Please design the plate that closes the underside of a robot arm's cast base. It keeps water and crumbs on the counter away from the wiring inside. Take the base's sole as z = 0, with z upward, and its axis as centre. The sole has a round recess 140.6 mm across and 3.5 mm deep. Its floor is a ledge that runs inward to 120 mm diameter. Four M3 holes, 6 mm deep, are tapped into the ledge on a 128 mm circle, 90° apart. The base stands flat on the counter, so nothing may reach below z = 0. The joint is bedded on sealant. There is no load beyond handling and a push from a hand during service. The counter gets wet and is cleaned with mild detergent. We need 600 a year.

A flat disc does the job, so it is laser cut from 5052-H32 sheet, which resists wet counters. At 139.6 mm across it has 0.5 mm of play all round and overlaps the ledge by nearly 10 mm for the sealant.

The thickness is 3 mm. Resting on the recess floor, the plate stays 0.5 mm above the counter, so the base alone carries the arm. The screw heads must be flush, so the four 3.4 mm holes are countersunk to 6.72 mm on the underside. The cone is 1.7 mm deep and leaves 1.3 mm of straight hole. In 1.5 mm sheet it would break through. The holes are drilled and countersunk in a jig after cutting, which keeps them on the 128 mm circle.

CAD program (CadQuery, mm):

```python
"""Base cover. Here z = 0 is the plate's underside, which sits 0.5 mm above the base's sole."""

import cadquery as cq

CLEAR_D = {2: 2.4, 2.5: 2.9, 3: 3.4, 4: 4.5, 5: 5.5, 6: 6.6, 10: 11}
SINK_D = 6.72  # ISO 10642 M3
COVER_R, COVER_T, COVER_BOLT_R = 70, 3, 64

result = (
    cq.Workplane("XY")
    .circle(COVER_R - 0.2)
    .extrude(COVER_T)
    .faces("<Z")
    .workplane(origin=(0, 0, 0))
    .polarArray(COVER_BOLT_R, 0, 360, 4)
    .cskHole(CLEAR_D[3], SINK_D, 90)
)
```
